This lid closes a robot's 96 x 64 x 19 controller case above a 1.5 mm floor; 200 a year, indoors. From the case's centre and underside: the board's top is 5.6 up, with M3 screws at (±41, ±25); two fields of 4 x 13 pins at 2.54, on bars 6.5 tall, stand at x ±39, a 60 x 42.7 x 2.4 display with a 49 x 37 view is centred at y 7, and a 14 mm buzzer, 7 tall, at (21.5, -21.5). Pupils press buttons 1.6 tall, with 0.2 stroke, at (±31.4, 20.4), a microphone sits at (31.6, -24.6), a reset button, worked with a pin, lies behind it at about y -20.3, and plugs enter over the board's edges: in front 10.2 x 5.2 at x -26 and 8 x 5.3 at x -13, -3.5 and 6, behind 14 x 4.8 at x ±13.5 and ±28.7 and USB, 8.2 x 4.5, at x 0.

Sprung keys and a handled shell ask for a tough plastic: tinted polycarbonate, 1.5 mm thick with 1° of draft. The key slots, 1.5 deep, and the display's ribs, 2.1 tall, have it too, as straight sides would drag on the mould; only steps of 0.6 mm and less are straight. To keep the mould cheap at 200 a year I want no slides, so the plug mouths run open to the cover's lower edge and every other opening faces up.

Each key is a tongue of the roof, 1 mm thick, with a stem that ends 0.2 mm over its button. Pressing takes 0.4 mm, 8.6 from the root: a strain of 3 x 1 x 0.4 / (2 x 8.6²) = 0.8%, which polycarbonate stands. The keys overlap the display, so a 0.6 mm ledge round the window holds the glass down and leaves 1.1 mm under them.

Walled wells round the pin fields reach below the tops of the pins' bars, so little can fall in there. The corner screws sit in wells 6 mm deep. Three slots open over the microphone and seven holes of 2 mm over the buzzer. The roof lies 4.9 above the buzzer, so through a single hole of 13 mm a dropped M3 nut, 5.5 wide and 2.4 thick, could slip past onto the live board.

The model, in CadQuery:

```python
"""Controller cover. A drafted shell with sunk wells for the pin fields and the corner screws."""

import math

import cadquery as cq

M3_CLEAR = 3.4
DRAFT = 1
CASE = (96, 64, 19)
CASE_R = 7
CASE_WALL = 1.5
CASE_WAIST = (1.2, 36)
CASE_SCREWS = (82, 50)
CASE_SEAT = 13
CASE_ROOF, DIMPLE_Y, DIMPLE_D = CASE[2] - CASE_WALL, 29.6, 1.8
CASE_RIB = 1.2
CASE_BOSS = 6
HEAD_WELL = 6
FIELD_WELL = 7
PCB_T = 1.6
MAIN_Z = 4
MAIN_TOP = MAIN_Z + PCB_T
PITCH = 2.54
ROWS = 13
FIELD_X = 39
STRIPS = ("yellow", "white", "red", "black")  # from the middle outward: second signal, signal, 5 V, ground
FIELD = (len(STRIPS) * PITCH + 1.4, ROWS * PITCH + 1.4)
DISPLAY, DISPLAY_Y, DISPLAY_VIEW = (60, 42.7, 2.4), 7, (49, 37)
DISPLAY_LEDGE = 0.6
DISPLAY_TOP = CASE_ROOF - DISPLAY_LEDGE
KEY_IN, KEY_OUT, KEY_TIP, KEY_ROOT, KEY_CORNER = 26.8, 32.4, 18, 29, (3, 1.3)  # the right key, a tongue of the cover
KEY_GAP, KEY_T, KEY_AT, KEY_STEM, BUTTON_H = 1, 1, (31.4, 20.4), 1.9, 1.6  # the stem ends 0.2 over its button
VENTS_AT, VENT_PITCH = (32.5, -23.5), 3.2
BUZZER_AT = (21.5, -21.5)
SOUND_HOLE, SOUND_CIRCLE = 2, 8  # over the buzzer: the holes' diameter, and the circle that six of the seven lie on
SOCKETS = {"3-pin": (8, 5.3, 7), "4-pin": (10, 4.8, 6), "6-pin": (14, 4.8, 6), "Power": (10.2, 5.2, 10.7), "Inlet": (8, 5.7, 6), "Outlet": (7.6, 5, 7)}
MOUTH_Y = 31.5
POWER_X = -26
BUS_X = (-13, -3.5, 6)
MOTOR_X = 13.5
SPARE_X = 28.7
USB = (8.2, 4.5)
SIDES = (1, -1)


def grid(width, length):
    return [(sx * width / 2, sy * length / 2) for sy in (-1, 1) for sx in (-1, 1)]


def rounded(width, length, radius):
    return cq.Sketch().rect(width, length).vertices().fillet(radius).reset()


def drafted(outline, start, end, angle=DRAFT, places=((0, 0),)):
    """A moulded prism that has this outline at the height start, and narrows toward the height end."""
    prism = (
        cq.Workplane("XY", origin=(0, 0, start))
        .pushPoints(places)
        .placeSketch(outline)
        .extrude(abs(end - start), taper=angle)
    )
    return prism.mirror("XY", (0, 0, start)) if end < start else prism


def drafted_pin(diameter, start, end, places):
    return drafted(cq.Sketch().circle(diameter / 2), start, end, places=places)


def case_outline(inset=0):
    waist_x = (CASE[0] + 10 - 2 * CASE_WAIST[0]) / 2
    waist = rounded(10 + 2 * inset, CASE_WAIST[1] + 2 * inset, 3 + inset)
    return (
        rounded(CASE[0] - 2 * inset, CASE[1] - 2 * inset, CASE_R - inset)
        .push([(side * waist_x, 0) for side in SIDES])
        .face(waist, mode="s")
        .reset()
    )


def key_outline(gap=0):
    """The right one of start and select: a tongue of the cover, or the opening that it lies in."""
    inner, outer, tip = KEY_IN - gap, KEY_OUT + gap, KEY_TIP - gap
    points = [(inner, KEY_ROOT), (inner, tip), (outer - KEY_CORNER[0] + gap, tip), (outer, tip + KEY_CORNER[1]), (outer, KEY_ROOT)]
    return cq.Wire.makePolygon([cq.Vector(x, y, 0) for x, y in points], close=True)


def key_slots():
    """The gaps round the keys, which narrow toward the inside: the opening shrinks and the key grows."""
    key = key_outline()
    grown = key.offset2D(CASE_WALL * math.tan(math.radians(DRAFT)), "intersection")[0]
    tongue = cq.Solid.makeLoft([
        key.moved(cq.Location(cq.Vector(0, 0, CASE[2]))),
        grown.moved(cq.Location(cq.Vector(0, 0, CASE_ROOF))),
    ])
    return (
        drafted(cq.Sketch().face(key_outline(KEY_GAP)), CASE[2], CASE_ROOF)
        .cut(cq.Workplane(obj=tongue))
        .mirror("YZ", union=True)
    )


def cover_room():
    """The inside of the controller's cover, and the mouths for the plugs, which are open to its edge"""
    mouths = [(-1, POWER_X, POWER_X, SOCKETS["Power"]), (-1, BUS_X[0], BUS_X[-1], SOCKETS["3-pin"]),  # side, first and last socket, their size
              (1, -SPARE_X, -MOTOR_X, SOCKETS["6-pin"]), (1, 0, 0, USB), (1, MOTOR_X, SPARE_X, SOCKETS["6-pin"])]
    screws = grid(*CASE_SCREWS)
    # the wall round a pin field runs into the case's side
    well = rounded(FIELD[0] + 2 * CASE_RIB + CASE_R, FIELD[1] + 2 * CASE_RIB, 2)
    wells = [(side * (FIELD_X + CASE_R / 2), 0) for side in SIDES]
    ribs = (  # they locate the display
        cq.Sketch()
        .push([(0, DISPLAY_Y - DISPLAY[1] / 2 - 0.2 - CASE_RIB / 2)])
        .rect(DISPLAY[0] / 3, CASE_RIB)
        .reset()
        .push([(side * DISPLAY[0] / 4, DISPLAY_Y + DISPLAY[1] / 2 + 0.2 + 3 / 2) for side in SIDES])
        .rect(CASE_RIB, 3)
        .reset()
        .push(grid(DISPLAY[0] + 0.4 + 3, DISPLAY[1] / 2))
        .rect(3, CASE_RIB)
        .reset()
    )
    # the ledge round the window, which the display is glued to
    ledge = rounded(DISPLAY_VIEW[0] + 2 * CASE_RIB, DISPLAY_VIEW[1] + 2 * CASE_RIB, 1 + CASE_RIB)
    # the keys are thin enough to clear the display
    # reaches into the slots, so that no lip stays under the keys' sloping sides
    keys = drafted(cq.Sketch().face(key_outline(KEY_GAP / 2)), CASE_ROOF, CASE[2] - KEY_T, angle=0).mirror("YZ", union=True)

    room = (
        drafted(case_outline(CASE_WALL), CASE_WALL, CASE_ROOF)
        .cut(drafted(well, CASE_ROOF, CASE_ROOF - FIELD_WELL, places=wells))
        .cut(drafted_pin(HEAD_WELL + 2.2, CASE_ROOF, CASE_SEAT - CASE_WALL, screws))
        .cut(drafted_pin(CASE_BOSS + 0.2, CASE_SEAT - CASE_WALL, MAIN_TOP, screws))
        .union(drafted_pin(M3_CLEAR + 0.2, MAIN_TOP, CASE_SEAT, screws))
        .cut(drafted(ribs, CASE_ROOF, DISPLAY_TOP - CASE_WALL))
        .cut(drafted(ledge, CASE_ROOF, DISPLAY_TOP, angle=0, places=[(0, DISPLAY_Y)]))
        .union(keys)
        .cut(drafted_pin(KEY_STEM, CASE[2] - KEY_T, MAIN_TOP + BUTTON_H + 0.2, [(side * KEY_AT[0], KEY_AT[1]) for side in SIDES]))
    )
    for side, left, right, (width, height, *_) in mouths:
        mouth = cq.Sketch().rect(right - left + width + 1.2, 4)
        room = room.union(drafted(mouth, CASE_WALL, MAIN_TOP + height + 1, 2 * DRAFT, [((left + right) / 2, side * MOUTH_Y)]))
    return room


top = CASE[2]
field = rounded(*FIELD, 0.8)
window = rounded(*DISPLAY_VIEW, 1)
sound_holes = [BUZZER_AT] + [  # small holes keep a dropped nut out
    (BUZZER_AT[0] + SOUND_CIRCLE / 2 * math.cos(math.radians(angle)), BUZZER_AT[1] + SOUND_CIRCLE / 2 * math.sin(math.radians(angle)))
    for angle in range(0, 360, 60)
]
vent = cq.Sketch().slot(5.5 - 1.3, 1.3)  # vents over the microphone; a pin reaches the reset button through the rear one
vents = [(VENTS_AT[0], VENTS_AT[1] + i * VENT_PITCH) for i in (-1, 0, 1)]
dimples = (
    cq.Workplane("XY", origin=(0, 0, top))
    .pushPoints(grid(CASE_SCREWS[0], 2 * DIMPLE_Y))
    .circle(DIMPLE_D / 2)
    .extrude(-0.4)
)

cover = (
    drafted(case_outline(), CASE_WALL, top)
    .faces(">Z")
    .edges()
    .chamfer(0.6)
    .cut(cover_room())
    .cut(drafted(field, top, CASE_ROOF - FIELD_WELL, places=[(side * FIELD_X, 0) for side in SIDES]))
    .cut(drafted(window, top, DISPLAY_TOP, places=[(0, DISPLAY_Y)]))
    .cut(drafted_pin(SOUND_HOLE, top, DISPLAY_TOP, sound_holes))
    .cut(drafted(vent, top, DISPLAY_TOP, places=vents))
    .cut(key_slots())
    .cut(drafted_pin(HEAD_WELL + 0.2, top, CASE_SEAT, grid(*CASE_SCREWS)))
    .cut(dimples)
)

result = cover
```
